A servo moves each elevator of a small aircraft through a short pushrod. Design the lever on the elevator's inner end.

1. The hinge is a 4 mm tube; the lever sits on it and turns 25 degrees each way.
2. The pushrod's pivot lies 18 mm below the hinge axis. It is a shoulder screw with a 2 mm long M2 thread.
3. The rod pulls or pushes fore and aft with up to 85 N, when the servo stalls at the end of its travel; that is 1.34 N m about the hinge.
4. The lever is bonded to a plywood rib that closes the elevator. The elevator has a nose radius of 5 mm over its skin, and tapers to its trailing edge 44 mm behind the hinge.
5. Between that rib and the fixed structure there are 2.5 mm; keep 0.5 mm free.
6. Weather, -20 to +40 °C.
7. 80 a year, for right and left alike.

The gap allows 2 mm, which is also the length of the screw's thread, so I take 2 mm 6061 aluminium. It is cut by laser, tapped M2, tumbled and anodised black.

The arm widens from a 7 mm boss at the pivot to about 11 mm just below the hinge, where the bending is greatest: 85 N × 12 mm / (2 × 10.9² / 6) = 26 MPa. That is far below the yield of some 240, so the thread sets the thickness, and strength does not.

Glue round the tube alone would be a poor way to pass 1.34 N m. The plate therefore runs on 17.6 mm behind the hinge as a flat tongue, which is bonded to the rib and tapers with the elevator, so its top and its rear end stay within the skins' outline; its lower edge slopes down into the arm, and there stands up to 1.2 mm below the skin. The tube's hole is 4.1 mm. A flat plate tapped right through can be turned over for the other side.

The model, in build123d:

```python
"""Elevator horn."""

from bisect import bisect
from collections import namedtuple
from functools import cache
from build123d import *

HALF_THICKNESS = (0, 1.19, 2.29, 3.26, 4.04, 4.64, 4.96, 4.98, 4.68, 4, 2.96, 1.58, 0)
SYMMETRIC = (HALF_THICKNESS, tuple(-h for h in HALF_THICKNESS))
Panel = namedtuple("Panel", "foil span root tip sweep wall hinge flap horn servo tube pin spar gaps")
TAIL = Panel(SYMMETRIC, 465, 207, 183, 24, 0.8, 0.785, (46, 445), 18, (55, 0), 4, 2, (-68, 0, 10), (0.5, 1.2))
LINK_T = 2
CUT = Mode.SUBTRACT
ADD = Mode.ADD
HERE = Location()


def rod(d, z, mode=ADD, at=HERE, spots=((0, 0),)):
    """Round bosses or holes along z between two heights."""
    add([at * Solid.make_cylinder(d / 2, abs(z[1] - z[0]), Plane((x, y, min(z)))) for x, y in spots], mode=mode)


def outline(corners):
    """A flat face from (x, y) or (x, y, corner radius)."""
    face = Face(Wire.make_polygon([c[:2] for c in corners]))
    for x, y, r in (c for c in corners if len(c) > 2):
        face = face.fillet_2d(r, [face.vertices().sort_by_distance((x, y, 0))[0]])
    return face


def prism(face, z, mode=ADD, at=HERE):
    """A flat face, or its corners, extruded between two heights."""
    face = face if isinstance(face, Face) else outline(face)
    add(at * Solid.extrude(Pos(0, 0, min(z)) * face, (0, 0, abs(z[1] - z[0]))), mode=mode)


def frame(origin, x_dir, z_dir):
    return Location(Plane(origin, x_dir=x_dir, z_dir=z_dir))


def point(at, x=0, y=0, z=0):
    return (at * Pos(x, y, z)).position


def row_at(rows, x):
    """The row of a table at x, on a curve that passes through all rows and never overshoots."""
    k = min(max(bisect([r[0] for r in rows], x) - 1, 0), len(rows) - 2)
    rate = lambda i: [(v - u) / (rows[i + 1][0] - rows[i][0]) for u, v in zip(rows[i], rows[i + 1])]
    slope = lambda i: [2 * p * q / (p + q) if p * q > 0 else 0 for p, q in zip(rate(max(i - 1, 0)), rate(min(i, len(rows) - 2)))]
    h = rows[k + 1][0] - rows[k][0]
    t = (x - rows[k][0]) / h
    return [(1 + 2 * t) * (1 - t) ** 2 * a + t * (1 - t) ** 2 * h * p + t * t * (3 - 2 * t) * b + t * t * (t - 1) * h * q
            for a, b, p, q in zip(rows[k], rows[k + 1], slope(k), slope(k + 1))]


def chord_at(panel, y):
    """Nose and chord of a panel at y."""
    return -panel.sweep * y / panel.span, panel.root + (panel.tip - panel.root) * y / panel.span


def foil_heights(panel, y, share):
    """Lower and upper inside height at a share of the chord."""
    rows = [(k / (len(panel.foil[0]) - 1), low, high) for k, (high, low) in enumerate(zip(*panel.foil))]
    return [h * chord_at(panel, y)[1] / 100 for h in row_at(rows, share ** 0.5)[1:]]


def mid_point(panel, y, share):
    nose, chord = chord_at(panel, y)
    return Vector(nose - share * chord, y, sum(foil_heights(panel, y, share)) / 2)


Flap = namedtuple("Flap", "at length chords radii")


@cache
def flap(panel):
    """A control surface: its hinge frame (x forward, y outboard along the hinge), length, and inside chord and nose radius at both ends."""
    ends, tails = ([mid_point(panel, y, share) for y in panel.flap] for share in (panel.hinge, 1))
    along = (ends[1] - ends[0]).normalized()
    up = (ends[0] - tails[0]).cross(along).normalized()
    at, length = frame(ends[0], along.cross(up), up), round((ends[1] - ends[0]).length)
    a, b = (point(at.inverse(), *p) for p in tails)
    chords = [-(a.X + (b.X - a.X) * (y - a.Y) / (b.Y - a.Y)) for y in (0, length)]
    low, high = foil_heights(panel, 0, panel.hinge)
    return Flap(at, length, chords, [c * (high - low) / 2 / (panel.root * (1 - panel.hinge)) * 0.98 for c in chords])


def flap_size(panel, y):
    f = flap(panel)
    return [a + (b - a) * y / f.length for a, b in (f.chords, f.radii)]


panel = TAIL

c, r = flap_size(panel, 0)
tail = 0.4 * c
with BuildPart() as plate:
    rod(2 * r, (0, LINK_T))
    prism([(0, 0.9 * r), (-tail, 0.55 * r, 1), (-tail, -0.7 * r, 1), (-0.6 * tail, -r - 1), (-2.5, -panel.horn - 2), (3, -panel.horn), (0, -0.5 * r)], (0, LINK_T))
    rod(7, (0, LINK_T), spots=[(0, -panel.horn)])
    rod(panel.tube + 0.1, (0, LINK_T), CUT)
    rod(2, (0, LINK_T), CUT, spots=[(0, -panel.horn)])

result = plate.part
```
